A camera's focus slide is driven by a small pinion under it, and this is the toothed piece that the pinion drives.

Take the pinion's axis as datum, with the slide at its rear stop. The slide then travels 22 mm forward. The pinion has 12 teeth of module 0.4, 20° pressure angle, 3.6 mm face width and 2.94 mm tip radius; the pitch line of your teeth lies 2.56 mm above its axis. The slide has a pocket for the piece, open below, 4.6 mm wide, from 32.5 mm behind the axis to 10.5 mm in front. The pocket's roof is 4.56 mm above the axis. Two M1.6 threads for the piece's screws go through it on the pocket's centre line, 28.5 mm behind the axis and 6.5 mm in front.

A user who forces the knob against the end stop puts 0.15 N m on the pinion. It runs dry and sees some dust. Quantity: 1,000 a year.

The pinion meets the rack from 0 to 22 mm behind the datum, so 23 tooth gaps, spaced 1.257 mm from 25.1 mm behind to 2.5 mm in front, cover the stroke with some to spare.

The bar is brass, 4 mm wide, slightly more than the pinion. Brass runs dry against steel and is easily toothed. It is sawn from bar, toothed and drilled.

It is 2.4 mm high, which fills the pocket up to its roof, and leaves 1.5 mm of metal above the 0.9 mm deep gaps. Forcing the knob puts 150 / 2.4 = 62.5 N on a tooth. Taken at the tip, that bends the 0.99 mm root with 62.5 × 0.9 / 0.59 = 95 MPa, which hard brass bar bears.

At 40 mm the bar is long enough for a 1.7 mm screw hole beyond the teeth at each end. Small 2.5 mm screw heads there stay 2.3 mm clear of the pinion at both ends of the stroke.

The model, in FreeCAD:

```python
"""Rack."""

from math import pi, radians, tan

import FreeCAD as App
import Part
from FreeCAD import Vector

MODULE = 0.4
RACK_W = 4
RACK_Y, RACK_H, RACK_GAPS, RACK_SCREWS = (-31, 9), 2.4, range(-20, 3), (-28.5, 6.5)

RACK_PITCH = pi * MODULE

mouth, root = (RACK_PITCH / 4 + deep * MODULE * tan(radians(20)) for deep in (1, -1.25))
profile = [(RACK_Y[0], -MODULE)]
for k in RACK_GAPS:
    y = k * RACK_PITCH
    profile += [
        (y - mouth, -MODULE),
        (y - root, 1.25 * MODULE),
        (y + root, 1.25 * MODULE),
        (y + mouth, -MODULE),
    ]
profile += [(RACK_Y[1], -MODULE), (RACK_Y[1], RACK_H - MODULE), (RACK_Y[0], RACK_H - MODULE)]

# origin on the pitch line
points = [Vector(-RACK_W / 2, y, z) for y, z in profile]
rack = Part.Face(Part.makePolygon(points + points[:1])).extrude(Vector(RACK_W, 0, 0))
rack = rack.cut([Part.makeCylinder(1.7 / 2, RACK_H + 2, Vector(0, y, -MODULE - 1)) for y in RACK_SCREWS])

result = rack
Part.show(result)
```
